This is the base of a 20 kg robot arm: it joins the first joint to a floor pedestal. We make 400 a year.

Datum is the underside, with 0° toward the cable. Below are a 4 mm closing plate, 240 mm across, and the pedestal. On a 210 mm circle come six M10 bolts from 30° at 60° steps, two 8 mm dowels at 120° and 240° reaching up to 10 mm in, and three M4 plate screws at 60°, 180° and 300°, 8 mm in.

The joint sits at 103 mm. It has a 140 mm spigot 3 mm long, twelve M6 screws on a 168 circle from 15°, entering 14 mm, and an 8 mm pin on a 166 circle at 97.5°, to be pressed in 9 mm. Its housing, 190 mm across, turns just above, and the floor bolts must go in with it fitted.

Inside, keep 174 mm clear across up to 20 mm high and 170 up to 60. A 12.5 mm cable in a grommet 16 wide and 15 high leaves at the bottom edge. An M4 earth screw is needed beside it. Worst moment is 1710 N m, overturning or twisting.

A hollow cone with a bolting face at each end suits a sand casting in A356 round one upright core. It runs from 240 mm at a 24 mm thick rim to 190 mm under the joint.

Bolts on a 210 circle stand just outside the 190 mm housing, so each gets a pocket of 30 mm radius, open to the side and above. About 7 mm of wall is left between pocket and inside. Each seat is spot-faced to 17 mm.

The worst bolt gains 4 × 1710 / (6 × 0.21) = 5.4 kN from overturning, well under the 20 kN that an M10 clamps with at 40 N m.

The top face has a 140 mm bore, 4 mm deep, so the spigot never bottoms. Its M6 threads are 16 mm deep and stay blind. Both faces are turned, and the holes are drilled afterwards. The arched port lies between two pockets, with the earth thread beside it at 16°.

The model, in CadQuery:

```python
"""Foot."""

import math
import cadquery as cq

SHOULDER_HEIGHT = 215  # J2 over the foot's underside
PITCH = {4: 0.7, 6: 1}
CLEARANCE = {10: 11}
COUNTERBORE = {10: 17}
DRILL_POINT = 140
EDGE = 0.5  # lead-in chamfer
EDGE_BREAK = 0.3  # where a faced end meets a casting's skin
PILOT_LENGTH = 3
CAST_RADIUS = 2.2
BOLTS, FIRST_BOLT = 12, 15  # on every face that carries a link
DOWEL_ANGLE = 97.5

# The large joint, which the foot carries
LARGE_D, NECK_AT, PILOT = 190, 112, 140
SCREW, GEAR_CIRCLE, GEAR_BOLT = 6, 168, 60
Z_SPLINE = 8.5 + 37.5
DOWEL_D, DOWEL_CIRCLE, DOWEL_DEPTH = 8, 166, 9

FOOT_D, FOOT_RIM, FOOT_CONE = 240, 24, 83
FOOT_HEIGHT = SHOULDER_HEIGHT - NECK_AT
FOOT_DRAFT = 0.5
FOOT_ROOM = ((91, 0), (85, 77), (67, 84))  # radius and height inside
FLOOR_CIRCLE, FLOOR_BOLTS, FIRST_FLOOR_BOLT = 210, 6, 30
FLOOR_BOLT = 10
FLOOR_DOWEL, FLOOR_DOWEL_ANGLES = 8, (120, 240)
PLATE_SCREWS, FIRST_PLATE_SCREW, PLATE_SCREW = 3, 60, 4
POCKET_AT, POCKET_R, POCKET_DRAFT, POCKET_SPOT = 126.4, 30, 1.2, 1.6
PORT_WIDTH, PORT_HEIGHT = 16, 15
EARTH_ANGLE, EARTH_HEIGHT, EARTH_SPOT, EARTH_SCREW = 16, 8, 1.5, 4


def polar(radius, angle):
    return radius * math.cos(math.radians(angle)), radius * math.sin(math.radians(angle))


def circle_of(diameter, count, first=0):
    return [polar(diameter / 2, first + 360 * k / count) for k in range(count)]


def turned(outline):
    """A piece of one half section, given as corners (r, z)."""
    return cq.Workplane("XZ").polyline(outline).close().revolve(360, (0, 0, 0), (0, 1, 0))


def drilled(mouth, d, depth, core, core_depth):
    """The metal that a blind hole takes away, below a face at z = 0."""
    point = core / 2 / math.tan(math.radians(DRILL_POINT / 2))
    return turned([(0, 1), *mouth, (d / 2, -depth), (core / 2, -depth), (core / 2, -core_depth), (0, -core_depth - point)])


def tapped(d, depth, seat=()):
    """A threaded hole; its seat is a counterbore's diameter and depth."""
    mouth = [(seat[0] / 2, 1), (seat[0] / 2, -seat[1]), (d / 2, -seat[1])] if seat else [(d / 2, 1)]
    return drilled(mouth, d, depth, d - PITCH[d], depth + 2 * PITCH[d])


def reamed(d, depth):
    sink = d + 0.6
    mouth = [(sink / 2, 1), (sink / 2, 0), (d / 2, (d - sink) / 2)]
    return drilled(mouth, d, depth, d - 0.2, depth + 0.55)


def placed(tool, face, spots):
    """Copies of a tool at these spots of a face, whose normal points out of the metal."""
    shape = tool.val()
    return face.pushPoints(spots).eachpoint(lambda spot: shape.moved(spot), True)


def thread_depth(d, engaged):
    return math.ceil(2 * (engaged + 1.6 * PITCH[d])) / 2


top = cq.Workplane("XY", origin=(0, 0, FOOT_HEIGHT))
under = cq.Workplane(cq.Plane((0, 0, 0), (1, 0, 0), (0, 0, -1)))
earth_face = cq.Workplane(cq.Plane((*polar(FOOT_D / 2, EARTH_ANGLE), EARTH_HEIGHT), (0, 0, 1), (*polar(1, EARTH_ANGLE), 0)))
floor_spots = circle_of(FLOOR_CIRCLE, FLOOR_BOLTS, FIRST_FLOOR_BOLT)

# The foot's body
mouth, belly, throat = FOOT_ROOM
foot = (
    turned([
        mouth,
        (FOOT_D / 2, 0),
        (FOOT_D / 2 - FOOT_DRAFT, FOOT_RIM),
        (LARGE_D / 2 + FOOT_DRAFT / 2, FOOT_CONE),
        (LARGE_D / 2 - FOOT_DRAFT / 2, FOOT_HEIGHT),
        (throat[0], FOOT_HEIGHT),
        throat,
        belly,
    ])
    .edges(cq.selectors.NearestToPointSelector((0, 0, belly[1])))
    .fillet(CAST_RADIUS)
    .faces(">Z")
    .edges(cq.selectors.RadiusNthSelector(-1))
    .chamfer(EDGE_BREAK)
)

# A scalloped pocket for each floor bolt
pocket_floor, pocket_top = FOOT_RIM + POCKET_SPOT, FOOT_CONE + 4
pocket = (
    turned([(0, pocket_floor), (POCKET_R, pocket_floor), (POCKET_R + POCKET_DRAFT, pocket_top), (0, pocket_top)])
    .faces("<Z")
    .edges()
    .fillet(CAST_RADIUS)
)
foot = foot.cut(placed(pocket, cq.Workplane("XY"), circle_of(2 * POCKET_AT, FLOOR_BOLTS, FIRST_FLOOR_BOLT)))

# Cable port
port = (
    cq.Workplane("YZ")
    .moveTo(-PORT_WIDTH / 2, 0)
    .lineTo(PORT_WIDTH / 2, 0)
    .lineTo(PORT_WIDTH / 2, PORT_HEIGHT - PORT_WIDTH / 2)
    .threePointArc((0, PORT_HEIGHT), (-PORT_WIDTH / 2, PORT_HEIGHT - PORT_WIDTH / 2))
    .close()
    .extrude(FOOT_D / 2 + 1)
)
foot = foot.cut(port)

# The recess that takes a spigot
pilot_depth = PILOT_LENGTH + 1
pilot_bore = turned([
    (0, 1), (PILOT / 2 + EDGE, 1), (PILOT / 2 + EDGE, 0), (PILOT / 2, -EDGE), (PILOT / 2, -pilot_depth), (0, -pilot_depth),
])
foot = foot.cut(pilot_bore.translate((0, 0, FOOT_HEIGHT)))

# Gear bolt threads and dowel hole
gear_thread = tapped(SCREW, thread_depth(SCREW, GEAR_BOLT - Z_SPLINE))
foot = foot.cut(placed(gear_thread, top, circle_of(GEAR_CIRCLE, BOLTS, FIRST_BOLT)))
foot = foot.cut(placed(reamed(DOWEL_D, DOWEL_DEPTH), top, [polar(DOWEL_CIRCLE / 2, DOWEL_ANGLE)]))

# Floor bolt seats and holes
seats = (
    cq.Workplane("XY", origin=(0, 0, FOOT_RIM))
    .pushPoints(floor_spots)
    .circle(COUNTERBORE[FLOOR_BOLT] / 2)
    .extrude(POCKET_SPOT + CAST_RADIUS)
)
bolt_holes = (
    cq.Workplane("XY", origin=(0, 0, -1))
    .pushPoints(floor_spots)
    .circle(CLEARANCE[FLOOR_BOLT] / 2)
    .extrude(1 + FOOT_RIM + POCKET_SPOT)
)
foot = foot.cut(seats).cut(bolt_holes)

# Floor dowel holes and plate screw threads
foot = foot.cut(placed(reamed(FLOOR_DOWEL, 10), under, [polar(FLOOR_CIRCLE / 2, angle) for angle in FLOOR_DOWEL_ANGLES]))
foot = foot.cut(placed(tapped(PLATE_SCREW, 10), under, circle_of(FLOOR_CIRCLE, PLATE_SCREWS, FIRST_PLATE_SCREW)))

# Earthing point
foot = foot.cut(placed(tapped(EARTH_SCREW, 11, (10, EARTH_SPOT)), earth_face, [(0, 0)]))

result = foot
```
